- Carries the thumb's push from the button at the end of a handbrake lever to the ratchet pawl. Stroke 6 mm rearward.
- Datum: lever pivot; X along the grip, Y up, Z right, in mm.
- Button: rear face at X 272 on the axis Y 74.5. Its socket is 6 wide and 8.6 high, with windows above and below, 7 mm in, for a snap fixing. Its floor crosses the axis at X 298 and leans 28°, further forward below.
- It slides through a 4.4 × 9.8 mm hole at X 247 to 253, and inside a steel channel at least 13 mm high, open from Z -4 to 7. The plastic shroud's neck closes the open side at Z 7.1, from X 166.5 to 169. A screw's tip stands up to Y 69.9 in the channel at X 189.
- Pawl: a fork 7.3 mm wide at (84, 39.5), Z -7.1 to -11.6, reached through a 14.2 × 7.5 mm slot in the lever's 3 mm web, which runs forward from X 74.5 along Y 39.5. There is 2 mm of room behind the pawl.
- The connection to the pawl must not slip out when the rod tilts.
- Spring load 23 N at full stroke, from a coil of 10.8 mm bore round the rod, between X 253 and the button; a shove of 100 N ends at the slot.
- Cabin heat to 80 °C; 300,000 a year.

The button and the pawl's fork lie 35 mm apart in height, so the rod must be cranked. Moulding gives the crank, the peg and the snap in one piece. PA6-GF30 is stiff enough, and gating at the peg's end lays the fibres along it.

The body is 4 mm thick, 8 mm high in the crank and 9.4 mm where it slides in the guide. A 100 N shove bends the knee with 100 × 35 / 43 = about 81 MPa, which needs a test in the heat. Fins 2.6 mm wide stiffen it sideways and steady it in the channel.

The peg tapers from 7.2 mm for draft and is cored to keep its wall even. At its end a toe 4 mm wide and 1 mm thick hooks behind the fork, so tilting can't lift the peg out. A window above the toe lets the mould form it.

At the front a central nose takes the thumb's push, and two slit prongs with 0.6 mm barbs only hold the button on.

CAD program (CadQuery, mm):

```python
"""Release rod. Its nose bottoms in the button and takes the thumb's push; two barbed prongs keep the button on; the peg works the pawl."""

from math import atan2, cos, degrees, dist, radians, sin, tan
import cadquery as cq

ARM_T = 3
PLAY = 0.1
WEB_Z = -4
PAWL_T = 4.5
PAWL_Z = WEB_Z - ARM_T - PLAY - PAWL_T


def polar(r, angle, about=(0, 0)):
    return about[0] + r * cos(radians(angle)), about[1] + r * sin(radians(angle))


def bearing(a, b):
    return degrees(atan2(b[1] - a[1], b[0] - a[0]))


GRIP_Y, ARM_END = 74.5, 250
CHANNEL_Z = ARM_T - WEB_Z
PEG_AT = (84, 39.5)
PEG_D = 7
TOE_L, TOE_W, TOE_T, TOE_Z = 6, 4, 1, PAWL_Z - 3 * PLAY  # the peg's toe behind the pawl; its length is from the peg's axis
NECK_X = 162.5
DRAFT = 0.5
END_SLANT = 28
BUTTON_X = 272
BUTTON_END = 301
BAR_H, BAR_T, SOCKET_L, BARB, STEM_H, KNEE_X, FIN_W = 9.4, 4, 7, 0.6, 8, 163, 2.6  # the release rod
END_WALL = 3
POST_H = 2.8
SLIT = 0.9


def outline(corners):
    """A face through corners, each rounded by its third number."""
    points = [c[:2] for c in corners]
    sketch = cq.Sketch().polygon(points + points[:1])
    for x, y, r in (c for c in corners if len(c) == 3):
        sketch = sketch.reset().vertices(cq.selectors.NearestToPointSelector((x, y, 0))).fillet(r)
    return sketch.reset()


def slot(width, *points):
    """A round-ended strip along the points."""
    sketch = cq.Sketch()
    for a, b in zip(points, points[1:]):
        middle = ((a[0] + b[0]) / 2, (a[1] + b[1]) / 2)
        sketch = sketch.push([middle]).slot(dist(a, b), width, angle=bearing(a, b)).reset()
    return sketch.clean()


def slanted(x0, x1, slant):
    """The corners between two slanted cuts across the grip's axis."""
    corners = (x0, 180), (x1, 180), (x1, -70), (x0, -70)
    return [(x + tan(radians(slant)) * drop, GRIP_Y - drop) for x, drop in corners]


def toe_window():
    """Behind the peg and over its toe, so that the mould can form it"""
    on_toe, high = cq.Workplane("XY", origin=(*PEG_AT, TOE_Z)), BAR_T - TOE_Z
    peg = on_toe.circle(PEG_D / 2 - PLAY).extrude(high, taper=DRAFT)
    return (
        cq.Workplane("XY", origin=(*PEG_AT, TOE_Z))
        .center(-TOE_L / 2 - 1, 0)
        .rect(TOE_L - 1, TOE_W + 2 * PLAY)
        .extrude(high, taper=-3)
        .cut(peg)
    )


neck, catch, root, knee = BAR_H / 2 - BARB, BUTTON_X + SOCKET_L + 2 * PLAY, BUTTON_X - 8, (KNEE_X, GRIP_Y)
post, tip = POST_H / 2, catch + 3.5
edge = [(KNEE_X, STEM_H / 2), (222, STEM_H / 2, 10), (234, BAR_H / 2, 10), (root - 4, BAR_H / 2), (root + 2, neck), (catch, neck), (catch, BAR_H / 2),
        (catch + 0.8, BAR_H / 2), (tip, neck - 0.6), (tip, post + SLIT), (root, post + SLIT, 0.4), (root, post, 0.4), (tip + SLIT, post, 0.4),
        (tip + SLIT, neck - 0.1, 0.5), (BUTTON_END + 2, neck - 0.4)]
fin = polar(PEG_D, bearing(PEG_AT, knee), PEG_AT)

bar = outline([(x, GRIP_Y - y, *r) for x, y, *r in edge] + [(x, GRIP_Y + y, *r) for x, y, *r in edge[::-1]])
ends = cq.Workplane("XY").polyline(slanted(NECK_X - 20, BUTTON_END - END_WALL, END_SLANT)).close().extrude(50, both=True)
rod = cq.Workplane("XY").placeSketch(bar).extrude(BAR_T / 2, both=True).intersect(ends)
rod = rod.union(cq.Workplane("XY").placeSketch(slot(STEM_H, PEG_AT, knee)).extrude(BAR_T / 2, both=True))
for d, reach in (PEG_D + 0.2, TOE_Z - TOE_T), (PEG_D + 3, WEB_Z + 0.2), (PEG_D + 3, BAR_T / 2):
    rod = rod.union(cq.Workplane("XY", origin=(*PEG_AT, 0)).circle(d / 2).extrude(reach, taper=0.75))

# The toe passes through the arm's slot and hooks behind the fork's rear prong, which keeps the peg in the fork.
toe = slot(TOE_W, PEG_AT, polar(TOE_L - TOE_W / 2, 180, PEG_AT))
rod = rod.union(cq.Workplane("XY", origin=(0, 0, TOE_Z)).placeSketch(toe).extrude(-TOE_T))
rod = rod.cut(toe_window())

# Fins stiffen it, and slide between the arm's web and the shroud's neck.
for reach, end in (WEB_Z + 0.2, ARM_END - 12), (CHANNEL_Z - 1.5, ARM_END - 12), (CHANNEL_Z - PLAY, KNEE_X + 14):
    rod = rod.union(cq.Workplane("XY").placeSketch(slot(FIN_W, fin, knee, (end, GRIP_Y))).extrude(reach, taper=1))

rod = rod.cut(cq.Workplane("XY", origin=(*PEG_AT, 0)).circle(1.5).extrude(13, both=True, taper=-1))

result = rod
```
